Design the core of a sweeping roller for a household robot. It holds the wiping strips and turns with the end plugs.

- Four strips at quarter turns, slid in from one end and replaceable. Each has a T-shaped root 5 mm wide and 1.6 mm thick, its inner face 7.9 mm from the axis, and a neck 2.2 mm wide.
- A plug is pressed into each end, with a hexagon 10.06 mm across flats and 9 mm long. The plugs' flanges, 24 mm across, stand 137 mm apart.
- The strips' tips sweep a radius of 19.5 mm.
- Torque: 0.15 N m when the roller jams, at up to 1,150 rpm.
- Hair, grit and damp.
- 60,000 a year, at the lowest tool cost that holds the strips.

Everything the core touches runs straight from end to end, so a single section will do. It is extruded in ABS and sawn to 137 mm. A mould would need long cores for the bore and all four grooves, and would still leave draft in them.

The outside is 22 mm. The grooves are 5.2 mm wide with a 2.4 mm mouth, 0.1 mm of play on each side, so the strips slide in by hand. The bore is a hexagon 10.3 mm across, which takes the torque by shape, with a crush rib 0.6 mm wide and 0.25 mm high along the middle of each flat to grip the plugs. A plain bore 10 mm across wouldn't surely grip them: they are only 0.06 mm larger, and extrusion holds such a bore to about ±0.15 mm, so a plug could be 0.09 mm loose and drop out with the strips when the roller is handled. Opposite ribs stand 9.8 mm apart and bite by 0.11 to 0.41 mm over that spread, while the flats still let the plug in.

At least 2 mm remains between bore and grooves. The lips over the T-roots are 1.1 mm thick at their base. In a jam one strip takes 0.15 / 0.0195 = 7.7 N at its tip; spread along the core, that bends the lip with only about 2 MPa.

CAD program (FreeCAD, mm):

```python
"""Roller core."""

import math

import FreeCAD as App
import Part
from FreeCAD import Vector

ROLLER_Y = (-68, 69)
CORE_D = 22
CORE_BORE = 10.3
BORE_RIB = (0.6, 0.25)  # width and height of the crush ribs that grip the plugs
STRIP_ROOT = (5, 1.6)


def polar(r, angle):
    return r * math.cos(math.radians(angle)), r * math.sin(math.radians(angle))


def disc(d):
    return Part.Face(Part.Wire(Part.makeCircle(d / 2)))


def poly(points):
    return Part.Face(Part.makePolygon([Vector(x, y, 0) for x, y in [*points, points[0]]]))


def hexagon(across):
    return poly([polar(across / math.sqrt(3), 60 * k) for k in range(6)])


def spun(face, *angles):
    return [face.rotated(Vector(0, 0, 0), Vector(0, 0, 1), angle) for angle in angles]


def core_section():
    """The roller's tube, with four T-grooves for its strips and six crush ribs for its plugs."""
    width, thick = STRIP_ROOT
    r = CORE_D / 2
    groove = [(r - 3.2, -width / 2 - 0.1), (r - 3 + thick, -width / 2 - 0.1), (r - 3 + thick, -1.2), (r + 1, -1.2), (r + 1, 1.2), (r - 3 + thick, 1.2), (r - 3 + thick, width / 2 + 0.1), (r - 3.2, width / 2 + 0.1)]
    (rib_w, rib_h), flat = BORE_RIB, CORE_BORE / 2
    rib = poly([(flat - rib_h, -rib_w / 2), (flat + 1, -rib_w / 2), (flat + 1, rib_w / 2), (flat - rib_h, rib_w / 2)])
    bore = hexagon(CORE_BORE).cut(spun(rib, *range(30, 390, 60)))
    # the circle starts inside a groove, so that no seam is left on the outside
    outside = spun(disc(CORE_D), 45)[0]
    return outside.cut([bore.Faces[0], *spun(poly(groove), 45, 135, 225, 315)]).Faces[0]


ROLLER_L = ROLLER_Y[1] - ROLLER_Y[0]
face = core_section()
thickness = ROLLER_L

result = face.extrude(Vector(0, 0, thickness)).removeSplitter()
Part.show(result)
```
